A high-voltage plug latches into this piece, which forms the earthed screen of the socket on a vacuum gauge head. It stands on a 12.5 mm shoulder of the steel housing, the datum, round a spigot 10.46 mm across and 2 mm high; above that, a weld rim 9.8 mm across reaches 4.4 mm. A ceramic nose of 5.6 mm rises inside to 8.2 mm. The plug needs the rim at 20.5 mm, a 9 mm bore over the top 10 mm, and a latch groove 9.8 mm across from 13.2 to 14.8 mm. The joint to the housing must carry the screen current and a 200 N sideways knock 1 mm below the rim. It works in air at 0 to 80 °C.

I turn the sleeve from 304L bar, since it is welded to a steel housing and has only round features. The socket end is cut first, then the weld end in a collet.

The lower bore is 10.5 mm for 9 mm. It centres on the spigot with 0.02 mm a side and passes the 9.8 mm weld rim with 0.35 mm to spare. Above it the bore closes to the plug's 9 mm. The latch groove has a square upper face to hold the plug and a 1 mm ramp below.

Outside, the sleeve is 12.5 mm, flush with the shoulder for an edge weld. A V groove 0.35 mm deep runs round it 1.4 mm above the foot. That is the weakest section: 200 N x 18.1 mm / 60 mm³ gives 60 MPa, well under yield. The rim is chamfered inside for the plug's entry.

The part in CadQuery (millimetres):

```python
"""Connector sleeve."""

import cadquery as cq

HEIGHT = 94
EDGE = 0.3
BODY_H = 73.5
SLEEVE_D, SLEEVE_BORE, SLEEVE_H, SLEEVE_CHAMFER = 12.5, 9, HEIGHT - BODY_H, 0.5
NOTCH_Z, NOTCH_W, NOTCH_DEPTH = 1.4, 1.4, 0.35  # V groove above the weld
LATCH_D, LATCH_Z, LATCH_W, LATCH_RAMP = 9.8, 13.2, 1.6, 1  # the plug's catch
REGISTER_D, REGISTER_DEPTH = 10.5, 9

r, bore = SLEEVE_D / 2, SLEEVE_BORE / 2
section = [
    (REGISTER_D / 2 + EDGE, 0),
    (r, 0),
    (r, NOTCH_Z - NOTCH_W / 2),
    (r - NOTCH_DEPTH, NOTCH_Z),
    (r, NOTCH_Z + NOTCH_W / 2),
    (r, SLEEVE_H - SLEEVE_CHAMFER),
    (r - SLEEVE_CHAMFER, SLEEVE_H),
    (bore + EDGE, SLEEVE_H),
    (bore, SLEEVE_H - EDGE),
    (bore, LATCH_Z + LATCH_W),
    (LATCH_D / 2, LATCH_Z + LATCH_W),
    (LATCH_D / 2, LATCH_Z),
    (bore, LATCH_Z - LATCH_RAMP),
    (bore, REGISTER_DEPTH + EDGE),
    (REGISTER_D / 2, REGISTER_DEPTH),
    (REGISTER_D / 2, EDGE),
]
sleeve = cq.Workplane("XZ").polyline(section).close().revolve(360, (0, 0, 0), (0, 1, 0))

result = sleeve
```
